Round mouldings, 25 mm in diameter and up to 120 °C, are lifted between two small gripper jaws. Design the face that touches them. It should centre the part, whether that stands upright or lies across the jaw, and leave no mark.

Take the middle of the jaw plate's front as datum. The plate is 14.8 mm high, 11.4 mm wide and 3.2 mm thick. It has four 3 mm holes, 8.2 mm apart in height and 6 mm in width. Each hole has a 3.7 mm funnel in front and, behind, a recess 3.8 mm wide and 0.6 mm deep. Hirers must change the face by hand, without tools or glue.

With the jaws open, the two plates stand parallel, 33.8 mm apart. Each jaw swings shut about a pivot 16.4 mm below the datum and 11.15 mm nearer the gripper's middle, so its plate leans in at the top, by about 6° on an upright part and 9° on a lying one. A part 0.5 mm off centre must still pass with 1 mm to spare. Grip is 6 N, at most 13 N. We use 2,000 a year.

Heat and marking point to unpigmented silicone, here 40 Shore A, pressed in one piece with its fixings.

Four corner mounds leave two crossing V channels, one for upright parts and one for lying parts. Each mound rises from a 1.2 mm sheet in five terraces of 0.25 mm, with a small round cap on top. As the plate leans in, an upright 25 mm part touches only the two upper mounds: first the upper ends of their top terraces, at edges 6.5 mm apart, then the caps as the rubber gives. So it settles in the middle of the jaw's width, while the lower mounds stay about 1 mm clear of it. Tighter curves sit lower down the steps.

The pad stands 2.7 mm high. Clearance at 0.5 mm off centre is (33.8 − 25) / 2 − 0.5 − 2.7 = 1.2 mm.

Four buttons hold it. Their 2.8 mm stems leave room in the 3 mm holes for the rubber to swell as it is pushed. The 3.4 mm domed heads enter the funnels, squeeze through and spring out in the recesses. Stems 2.6 mm long match the plate less its recess.

CAD program (FreeCAD, mm):

```python
"""Arc pad. Four terraced corner mounds leave two crossing V channels, which centre round work."""

import math

import FreeCAD as App
import Part
from FreeCAD import Vector

PLATE_T = 3.2
PLATE_W = 11.4
PLATE_H = 14.8
EYE_PITCH_W, EYE_PITCH_H = 6, 8.2
RECESS_DEPTH = 0.6
PAD_R = 1
STEM_D = 2.8  # has room to swell in its eye as it is pushed
STEM_L = PLATE_T - RECESS_DEPTH  # the head springs out as the pad meets its plate
HEAD_D, DOME_H = 3.4, 0.8  # wetted with alcohol, a head slides through its eye with under 1 N
ARC_T, ARC_HEAD_PROUD = 1.2, 0.65
TERRACES, TERRACE_RISE, TERRACE_R = 5, 0.25, 0.5
CAP_D, CAP_R, CAP_PITCH_W, CAP_PITCH_H = 1.6, 0.2, 9.4, 11.4  # a round cap tops each mound
CHANNEL_W, CHANNEL_H = 0.9, 1.3  # floors of the two crossing V channels
TREAD_W, TREAD_H = 0.7, 0.85


def grid(pitch_w, pitch_h):
    """The four corners of a centred rectangle."""
    return [Vector(x * pitch_w / 2, y * pitch_h / 2, 0) for x in (-1, 1) for y in (-1, 1)]


def rounded_plate(thickness, radius, z=0):
    """A centred block of the plate's size with rounded upright edges, standing on z."""
    block = Part.makeBox(PLATE_W, PLATE_H, thickness, Vector(-PLATE_W / 2, -PLATE_H / 2, z))
    return block.makeFillet(radius, [e for e in block.Edges if e.BoundBox.ZLength > thickness / 2])


def pad_base(thickness, proud):
    """A pad's sheet on z = 0, with four press-in buttons whose domed heads stand proud of the plate's back."""
    tip = -PLATE_T - proud
    rim = Vector(HEAD_D / 2, 0, tip + DOME_H)
    dome_r = ((HEAD_D / 2) ** 2 + DOME_H**2) / (2 * DOME_H)
    half_angle = math.asin(HEAD_D / 2 / dome_r) / 2
    middle = Vector(dome_r * math.sin(half_angle), 0, tip + dome_r * (1 - math.cos(half_angle)))
    outline = Part.makePolygon([
        Vector(0, 0, tip),
        Vector(0, 0, 0),
        Vector(STEM_D / 2, 0, 0),
        Vector(STEM_D / 2, 0, -STEM_L),
        Vector(HEAD_D / 2, 0, -STEM_L),
        rim,
    ])
    dome = Part.Arc(rim, middle, Vector(0, 0, tip)).toShape()
    profile = Part.Face(Part.Wire(outline.Edges + [dome]))
    button = profile.revolve(Vector(0, 0, 0), Vector(0, 0, 1), 360)
    buttons = [button.translated(p) for p in grid(EYE_PITCH_W, EYE_PITCH_H)]
    return rounded_plate(thickness, PAD_R).multiFuse(buttons).removeSplitter()


base = pad_base(ARC_T, ARC_HEAD_PROUD)
mounds = []
for step in range(TERRACES):
    gap_w, gap_h = CHANNEL_W + 2 * step * TREAD_W, CHANNEL_H + 2 * step * TREAD_H
    z = ARC_T + step * TERRACE_RISE
    layer = rounded_plate(TERRACE_RISE, PAD_R, z)
    terrace = rounded_plate(TERRACE_RISE, TERRACE_R, z)
    for p in grid(PLATE_W + gap_w, PLATE_H + gap_h):
        mounds.append(layer.common(terrace.translated(p)))

cap_z = ARC_T + TERRACES * TERRACE_RISE
cap = Part.makeCylinder(CAP_D / 2, TERRACE_RISE, Vector(0, 0, cap_z))
cap = cap.makeFillet(CAP_R, [e for e in cap.Edges if e.CenterOfMass.z > cap_z + TERRACE_RISE - 0.01])
caps = [cap.translated(p) for p in grid(CAP_PITCH_W, CAP_PITCH_H)]

result = base.multiFuse(mounds + caps).removeSplitter()
Part.show(result)
```
